Please design the band that steadies the front of a battery in an open cart. The battery is 134 mm wide and weighs 4.5 kg. Its weight rests on a pan; your part only stops it tipping forward, and it must still slide up and out by hand.

Datum: the battery's front face and its centreline. Two flat steel hangers stand beside the battery, their inner faces 147 mm apart. Each has a 5.5 mm hole 8 mm behind the front face, at the height of the band. A foam pad, 3 mm thick and 24 mm high, goes between band and battery, and should be squeezed by no more than 0.1 mm.

In a head-on bump the battery leans on the band with about 70 N. Expect rain and traces of acid. We make one.

A U-shaped band reaches round the battery's front and bolts inside both hangers with M5 screws. It is laser-cut from 2 mm S355, 20 mm wide, bent twice and zinc plated.

Over its legs it measures 147 mm, so it fits between the hangers without forcing them apart, and leaves 4.5 mm beside the battery. The inner face stands 2.9 mm ahead of the battery. The 3 mm foam is then pressed by just 0.1 mm and doesn't grip when the battery is pulled up.

The screw holes are 12.9 mm behind the band's outer face, with 10 mm of leg beyond them. The front has seven 6.6 mm holes at 18 mm pitch.

The middle hole is the weakest place. With 70 N spread over the width, the bending there is 70 x 145 / 8 = 1,270 N mm on 8.9 mm³, or 142 MPa, well below the steel's 355.

The model, in CadQuery:

```python
"""Front strap. Its origin lies on the battery's centreline, at half the band's height and in its outer face,
4.9 mm ahead of the battery's front face; x points to the rear, z up."""

import cadquery as cq

M5_HOLE = 5.5
M6_HOLE = 6.6
SHEET_T = 2
SHEET_R = 3
PERFORATION = 18
BATTERY_X0 = 213
BATTERY_L = 89
BATTERY_X = BATTERY_X0 + BATTERY_L / 2
PAD_GAP = 2.9
STRIP_W = 20
CAGE_W = 147
CAGE_L = BATTERY_L + 2 * PAD_GAP + 2 * SHEET_T
HANGER_X = (221, 283)

reach = HANGER_X[0] - BATTERY_X + CAGE_L / 2
perforated = True

y, leg = CAGE_W / 2, reach + STRIP_W / 2
inside = (
    cq.Workplane("XY", origin=(SHEET_T, 0, 0))
    .box(leg, 2 * (y - SHEET_T), STRIP_W, centered=(False, True, True))
    .edges("|Z and <X")
    .fillet(SHEET_R)
)
part = (
    cq.Workplane("XY")
    .box(leg, 2 * y, STRIP_W, centered=(False, True, True))
    .edges("|Z and <X")
    .fillet(SHEET_R + SHEET_T)
    .cut(inside)
)
part = part.cut(cq.Workplane("XZ").center(reach, 0).circle(M5_HOLE / 2).extrude(y, both=True))
if perforated:
    part = part.cut(
        cq.Workplane("YZ")
        .pushPoints([(k * PERFORATION, 0) for k in range(-3, 4)])
        .circle(M6_HOLE / 2)
        .extrude(SHEET_T)
    )

result = part
```
